Above a robot gripper sit a laser range finder and, over it, a small camera under a hood. One plate goes beneath each, and I'd like both to be the same part. Datum: the centre of the gripper's mounting flange, y forward. Three M4 screws pass through the whole stack at (±24, 32) and (0, 76) mm, with 9 mm round spacers between the levels. The camera stands on two 6 mm feet with M3 screws at (±14, 62) mm; the hood has three 10 mm feet with M3 screws at (±25, 50) and (0, 28) mm. Below each plate at least 10 mm is free. Stay within the range finder's width, 96 mm, and between y 2 and 99 mm. The range finder weighs 200 g. All this hangs on the end of the arm, so grams count. Four a year.

The load is small, so the threads set the thickness. At 3 mm the plate holds six turns of an M3 thread, and the camera and hood screw straight into it without nuts. Screw tips may stand out below, where 10 mm is free.

The outline is a rectangle of 76 × 84 mm, from y 8 to 92 mm. It takes in every foot and stays within the range finder's width. The corners are rounded to 5 mm, since people reach past them.

Three 4.5 mm holes pass the M4 screws, and five M3 threads serve camera and hood. The lower plate leaves those five unused; that costs nothing and makes one part do for both levels.

In aluminium 6061-T6 each weighs about 50 g. The sheet is laser cut with its holes and then tapped by hand, which suits four a year.

The part in OpenSCAD (millimetres):

```openscad
// Sensor shelf.

$fn = 96;

CLEAR_M4 = 4.5;
SENSOR_POSTS = [[-24, 32], [24, 32], [0, 76]];
SHELF_T = 3;
SHELF = [76, 8, 92];  // width, from, to
HOOD_FEET = [[-25, 50], [25, 50], [0, 28]];
CAMERA_SCREWS = [[-14, 62], [14, 62]];

corner_r = 5;
screw_d = 3;
eps = 0.01;

// Holes that go through the shelf.
module drilled(spots, d) {
    for (at = spots)
        translate([at[0], at[1], -eps])
            cylinder(d = d, h = SHELF_T + 2 * eps);
}

// A box between two corners, with the upright edges rounded.
module block(low, high, radius) {
    size = high - low;
    translate(low)
        linear_extrude(size[2])
            offset(r = radius)
                translate([radius, radius])
                    square([size[0] - 2 * radius, size[1] - 2 * radius]);
}

width = SHELF[0];
rear = SHELF[1];
front = SHELF[2];

difference() {
    block([-width / 2, rear, 0], [width / 2, front, SHELF_T], corner_r);
    drilled(SENSOR_POSTS, CLEAR_M4);
    drilled(concat(HOOD_FEET, CAMERA_SCREWS), screw_d);
}
```
